This head closes the oil-filled cylinder of a transformer's tap selector and carries its drive. Datum: selector axis, underside z = 0, mm.

- Below: cylinder bore 208; pad with eight M10 on a 330 circle; gasket bore 272; 6 mm locating pin at (−125, 0), reaching up to z 8; air passage from the tank at (−86, 86), for an M8 bleed screw.
- Bushes: 26 on the axis, 36 at (62, 0). Posts: latch 26 at (62, 50), dial 10 at radius 73.5, 210°.
- Gear motor: four M5 on a 94 circle round (62, 15).
- Above: hood, bore 294.7; 290 × 3 O-ring at z 50; three M6 at z 40, at −85°, 35° and 155°.
- Outside the hood, at (0, 235), facing up at z 44: expansion vessel, four M8 on a 58 square. Beside it: bursting disc M33 × 2, pressure relay M20 × 1.5.
- Small switches, circuit board, vent and suction tube are fixed to it too.
- Oil at 85 °C; the disc bursts at 150 kPa.
- 60 a year.

Oil and gas must pass from the cylinder below to fittings outside the hood. A spout cast in one piece with the plate does this without a joint. Milled from solid, the plate would start as a block over 80 mm thick. At 60 a year a sand-casting pattern pays, and a die does not. A356 casts tight and is light to lift.

The plate is 20 mm thick and 356 mm across. At 150 kPa over the gasket's 272 mm bore it is lifted with 8.7 kN, about 1.1 kN a bolt.

A 30 mm spigot below centres it in the cylinder. One above, 38 mm high and 15 mm thick, takes the hood. Its O-ring groove leaves 2.3 mm for the 3 mm cord. The spout is 48 mm wide round a 31 mm bore, so at least 6.5 mm of wall is left, and 5.5 mm at the M33 thread.

The lower spigot and underside are turned. The upper spigot cannot be: the spout crosses it up to z 44 and would strike the lathe tool. It is milled round, with its O-ring groove, in the same setting in which the bearing seats are bored, so their centres hold.

The model, in FreeCAD:

```python
"""Head plate. A spigot above takes the hood, one below the switch cylinder; a spout leads the switch's oil and gas out under the hood's rim, a gallery its air to the vent."""

import math
import FreeCAD as App
import Part
from FreeCAD import Vector

T3 = 2.66
PRESS = 0.02  # a dowel's hole is reamed so much under
PITCH = {3: 0.5, 4: 0.7, 5: 0.8, 6: 1, 8: 1.25, 10: 1.5, 12: 1.75, 16: 2, 20: 2.5}
CLEAR = {3: 3.4, 4: 4.5, 5: 5.5, 6: 6.6, 8: 9, 10: 11, 12: 13.5, 16: 18, 20: 22}
DN25 = (33.7, 3.2)
RELAY_SQUARE = 80
RELAY_BOLTS = 58
ENTRY_THREAD = 20
TAP_FLANGE_D = 356
TAP_CIRCLE = 330
TAP_BOLTS = 8
TAP_PLATE_T = 20
SPIGOT_H = 30
HOOD_D = 300
HOOD_SCREW_Z = 40
HOOD_SCREW_ANGLES = (-85, 35, 155)
VENT_R = 163
VENT_ANGLE = -97
SWITCH_BORE = 208
RING_PIN_AT = (-125, 0)
RING_PIN_SEAT = (6.1, 10)
TAP_STEP = 45
GENEVA_C = 62
LATCH_Y = 50
BUSH_D = 26
INPUT_BUSH_D = 36
MOTOR_OFFSET = 15
MOTOR_CIRCLE = 94
MODULE = 1.5
PINION_TEETH = 28
DIAL_TEETH = 70
DIAL_ANGLE = 210
FLAG_R = 18
DIAL_C = MODULE * (PINION_TEETH + DIAL_TEETH) / 2
DIAL_STEP = TAP_STEP * PINION_TEETH / DIAL_TEETH
INDEX_R = DIAL_C + 64
SENSOR_HOLES = (10, 21)
SENSOR_SLANT = 30  # an end switch faces the coming flag, which is 4.4 away one tap earlier
SENSOR_GAP, FLAG_D, STEP_FLAG_R = 0.9, 6, 20  # the input shaft's cross pin stands out at one end as the step switch's flag
GALLERY_D = 6.8
GALLERY_Z = 6
GALLERY_R = 92
GALLERY_THREAD_L = 8.5
VENT_THREAD_L = 8
HEAD_BLEEDER = (-86, 86)
SPOUT_W, SPOUT_H, SPOUT_INLET, SPOUT_Y, SPOUT_R, SPOUT_THREAD_L = 48, 44, (30, 76), 235, 10, 16  # inlet: across, y
BURST_THREAD, BURST_PITCH = 33, 2
HOOD_SPIGOT_H, HOOD_RING, HOOD_RING_Z, RING_CORD, RING_GROOVE = 38, 290, 50, 3, 4  # the ring lies above the hood's screws
HOOD_SPIGOT_T = 15
HOOD_THREAD_L = 8.5
SUCTION_R = 91
SUCTION_ANGLE = -24
SUCTION_SEAT = (10.1, 9)
PCB_HOLES = [(-20, -82), (37, -82), (-86, 30)]
CAPACITOR_EAR = 24
CAPACITOR_R = 115
CAPACITOR_ANGLE = -38
HEAD_EARTH = (5, -120)
DIAL_BORE = 10
POST_SEAT, INDEX_SEAT, MOTOR_THREAD_L, SENSOR_THREAD_L = 13, 9, 12, 8
UP = Vector(0, 0, 1)
DOWN = Vector(0, 0, -1)
BACK = Vector(0, 1, 0)
LEFT = Vector(-1, 0, 0)


def polar(r, angle):
    return r * math.cos(math.radians(angle)), r * math.sin(math.radians(angle))


def circle_of(d, count, start=0):
    return [polar(d / 2, start + 360 * k / count) for k in range(count)]


def corners_of(w, h=None):
    return [(i * w / 2, j * (h or w) / 2) for i, j in ((-1, -1), (1, -1), (1, 1), (-1, 1))]


def place(x=0, y=0, z=0, angle=0):
    """A place turned about the vertical."""
    return App.Placement(Vector(x, y, z), App.Rotation(UP, angle))


def outline(points):
    """A closed face through (x, y) corners; (x, y, r) is rounded."""
    ends, arcs = [], []
    for k, p in enumerate(points):
        at = Vector(p[0], p[1], 0)
        if len(p) == 2:
            ends.append((at, at))
            arcs.append(None)
            continue
        before, after = points[k - 1], points[(k + 1) % len(points)]
        a = (Vector(before[0], before[1], 0) - at).normalize()
        b = (Vector(after[0], after[1], 0) - at).normalize()
        half = a.getAngle(b) / 2
        reach = p[2] / math.tan(half)
        start, end = at + a * reach, at + b * reach
        middle = at + (a + b).normalize() * (p[2] / math.sin(half) - p[2])
        ends.append((start, end))
        arcs.append(Part.Arc(start, middle, end).toShape())
    edges = []
    for k, arc in enumerate(arcs):
        if arc:
            edges.append(arc)
        a, b = ends[k][1], ends[(k + 1) % len(ends)][0]
        if (b - a).Length > 1e-6:  # two roundings may meet
            edges.append(Part.LineSegment(a, b).toShape())
    return Part.Face(Part.Wire(edges))


def turned(points):
    """A solid of revolution through (r, z) corners."""
    corners = [Vector(r, 0, z) for r, z in points]
    return Part.Face(Part.makePolygon(corners + corners[:1])).revolve(Vector(0, 0, 0), UP, 360)


def drill(part, points, d, depth, way=UP):
    """Holes in a face that looks this way, each going in against it."""
    return part.cut([Part.makeCylinder(d / 2, depth, Vector(p), way * -1) for p in points])


def tap(part, points, m, depth, way=UP):
    """Blind threads, with the core drilled two pitches deeper."""
    part = drill(part, points, m, depth, way)
    return drill(part, points, round(m - PITCH[m], 1), depth + 2 * PITCH[m], way)


def at_height(points, z):
    return [(x, y, z) for x, y in points]


def bore_of(size):
    return size[0] - 2 * size[1]


RELAY_HOLES = corners_of(RELAY_BOLTS)
TAP_HOLES = circle_of(TAP_CIRCLE, TAP_BOLTS, 22.5)
MOTOR_HOLES = [(GENEVA_C + x, MOTOR_OFFSET + y) for x, y in circle_of(MOTOR_CIRCLE, 4, 225)]
HOOD_SPIGOT_R, BARREL_SPIGOT_R = HOOD_D / 2 - T3 - 0.3, SWITCH_BORE / 2 - 0.1
HEAD_UNDERSIDE = [(0, 0), *[(BARREL_SPIGOT_R - r, -z) for r, z in ((6, 0), (6, SPIGOT_H), (1, SPIGOT_H), (0, SPIGOT_H - 2), (0, 0))], (TAP_FLANGE_D / 2, 0)]
HEAD_TOP = [(0, TAP_PLATE_T),
            *[(HOOD_SPIGOT_R - r, TAP_PLATE_T + z) for r, z in ((HOOD_SPIGOT_T, 0), (HOOD_SPIGOT_T, HOOD_SPIGOT_H), (1, HOOD_SPIGOT_H), (0, HOOD_SPIGOT_H - 2), (0, 0))],
            (TAP_FLANGE_D / 2 - 2, TAP_PLATE_T), (TAP_FLANGE_D / 2, TAP_PLATE_T - 2)]
DIAL_AT = place(*polar(DIAL_C, DIAL_ANGLE), 0, DIAL_ANGLE)
VENT_AT, GALLERY_MOUTH, GALLERY_INLET = polar(VENT_R, VENT_ANGLE), (*polar(TAP_FLANGE_D / 2, VENT_ANGLE), GALLERY_Z), (*polar(GALLERY_R, VENT_ANGLE), 0)
GALLERY_L = (TAP_FLANGE_D + GALLERY_D) / 2 - GALLERY_R
SUCTION_AT = polar(SUCTION_R, SUCTION_ANGLE)
SPOUT_END, SPOUT_SIDE = (0, SPOUT_Y + RELAY_SQUARE / 2, SPOUT_H / 2), (-RELAY_SQUARE / 2, SPOUT_Y, SPOUT_H / 2)
SPOUT_BORE_L = SPOUT_Y + RELAY_SQUARE / 2 - SPOUT_INLET[1] + SPOUT_INLET[0] / 2 + 1
SPOUT_HALF = [(SPOUT_W / 2, SPOUT_INLET[1] - SPOUT_W / 2, SPOUT_R), (SPOUT_W / 2, SPOUT_Y - RELAY_SQUARE / 2, SPOUT_R), *[(RELAY_SQUARE / 2, SPOUT_Y + side * RELAY_SQUARE / 2, 5) for side in (-1, 1)]]
SPOUT_HOLES = [(x, SPOUT_Y + y, SPOUT_H) for x, y in RELAY_HOLES]
HOOD_GROOVE = [(HOOD_RING / 2 + RING_CORD + r, HOOD_RING_Z + z) for r, z in corners_of(2 * RING_CORD, RING_GROOVE)]
CAPACITOR_AT = place(angle=CAPACITOR_ANGLE) * place(CAPACITOR_R, 0, TAP_PLATE_T)
HEAD_SCREWS = [CAPACITOR_AT.multVec(Vector(0, CAPACITOR_EAR, 0)), (*HEAD_EARTH, TAP_PLATE_T)]
SENSORS_AT = [place(GENEVA_C, -STEP_FLAG_R - SENSOR_GAP, TAP_PLATE_T, -90),  # counts turns of the input shaft; the other two end the travel
              *[DIAL_AT * place(angle=side * 3 * DIAL_STEP) * place(FLAG_R, angle=side * SENSOR_SLANT) * place(FLAG_D / 2 + SENSOR_GAP, 0, TAP_PLATE_T) for side in (-1, 1)]]


def blend(r, side):
    """The corner that rounds the spout's flank into a round wall, and where it meets the wall; side is 1 outside the wall, -1 inside."""
    across = (SPOUT_W / 2 + SPOUT_R) / (r + side * SPOUT_R)
    along = math.sqrt(1 - across ** 2)
    return [(SPOUT_W / 2, (r - SPOUT_W / 2 * across) / along, SPOUT_R), (r * across, r * along)]


def both_halves(half):
    return outline(half + [(-p[0], *p[1:]) for p in half[::-1]])


def spout_foot():
    """The spout where it blends into the flange's rim."""
    flank, rim = blend(TAP_FLANGE_D / 2, 1)
    plan = both_halves([(rim[0], SPOUT_INLET[1]), rim, flank, *SPOUT_HALF[1:]])
    return plan.extrude(Vector(0, 0, TAP_PLATE_T))


def spout_top():
    """The spout where it passes through the hood's spigot."""
    inside = blend(HOOD_SPIGOT_R - HOOD_SPIGOT_T, -1)
    outside = blend(HOOD_SPIGOT_R, 1)
    plan = both_halves([SPOUT_HALF[0], *inside, *outside[::-1], *SPOUT_HALF[1:]])
    plan.translate(Vector(0, 0, TAP_PLATE_T))
    return plan.extrude(Vector(0, 0, SPOUT_H - TAP_PLATE_T))


t = TAP_PLATE_T
part = turned(HEAD_UNDERSIDE + HEAD_TOP[::-1])

# the rim keeps its full height beside the spout
rim_w = RELAY_SQUARE + 2
rim = Part.makeCylinder(TAP_FLANGE_D / 2, t).common(
    Part.makeBox(rim_w, TAP_FLANGE_D / 2, t, Vector(-rim_w / 2, SPOUT_INLET[1], 0)))
part = part.fuse(rim).removeSplitter()
part = part.fuse(spout_foot()).removeSplitter()
part = part.fuse(spout_top()).removeSplitter()

part = drill(part, [SPOUT_END], BURST_THREAD - BURST_PITCH, SPOUT_BORE_L, BACK)
part = drill(part, [(0, SPOUT_INLET[1], 0)], SPOUT_INLET[0], SPOUT_H / 2, DOWN)
part = drill(part, [(0, SPOUT_Y, SPOUT_H)], round(bore_of(DN25)), SPOUT_H / 2)
part = drill(part, [SPOUT_SIDE], ENTRY_THREAD - 1.5, RELAY_SQUARE / 2, LEFT)
for port, m, way in ((SPOUT_END, BURST_THREAD, BACK), (SPOUT_SIDE, ENTRY_THREAD, LEFT)):
    part = drill(part, [port], m, SPOUT_THREAD_L, way)
part = tap(part, SPOUT_HOLES, 8, SPOUT_THREAD_L)
part = drill(part, at_height(TAP_HOLES, t), CLEAR[10], t)
part = drill(part, [(0, 0, t)], BUSH_D, t)
part = drill(part, [(GENEVA_C, 0, t)], INPUT_BUSH_D, t)
part = part.cut(turned(HOOD_GROOVE))
vent_way = Vector(*polar(1, VENT_ANGLE), 0)
part = drill(part, [GALLERY_MOUTH], GALLERY_D, GALLERY_L, vent_way)
part = drill(part, [GALLERY_MOUTH], 8, GALLERY_THREAD_L, vent_way)
part = drill(part, [GALLERY_INLET], 6, GALLERY_Z, DOWN)
part = tap(part, [(*VENT_AT, t)], 12, VENT_THREAD_L + 3)
part = drill(part, at_height([HEAD_BLEEDER, SUCTION_AT], t), 8, t)
part = drill(part, [(*SUCTION_AT, 0)], *SUCTION_SEAT, DOWN)
part = tap(part, at_height(PCB_HOLES, t), 3, SENSOR_THREAD_L)
part = tap(part, HEAD_SCREWS, 4, MOTOR_THREAD_L)
for a in HOOD_SCREW_ANGLES:
    part = tap(part, [(*polar(HOOD_SPIGOT_R, a), HOOD_SCREW_Z)], 6, HOOD_THREAD_L, Vector(*polar(1, a), 0))
part = drill(part, [(*RING_PIN_AT, 0)], *RING_PIN_SEAT, DOWN)
part = tap(part, at_height(MOTOR_HOLES, t), 5, MOTOR_THREAD_L)
part = tap(part, [at.multVec(Vector(x, 0, 0)) for at in SENSORS_AT for x in SENSOR_HOLES], 3, SENSOR_THREAD_L)
part = drill(part, [(*polar(DIAL_C, DIAL_ANGLE), t)], DIAL_BORE, POST_SEAT)
part = drill(part, [(*polar(INDEX_R, DIAL_ANGLE), t + HOOD_SPIGOT_H)], 4 - PRESS, INDEX_SEAT)
part = drill(part, [(GENEVA_C, LATCH_Y, t)], BUSH_D, t)

result = part.removeSplitter()
Part.show(result)
```
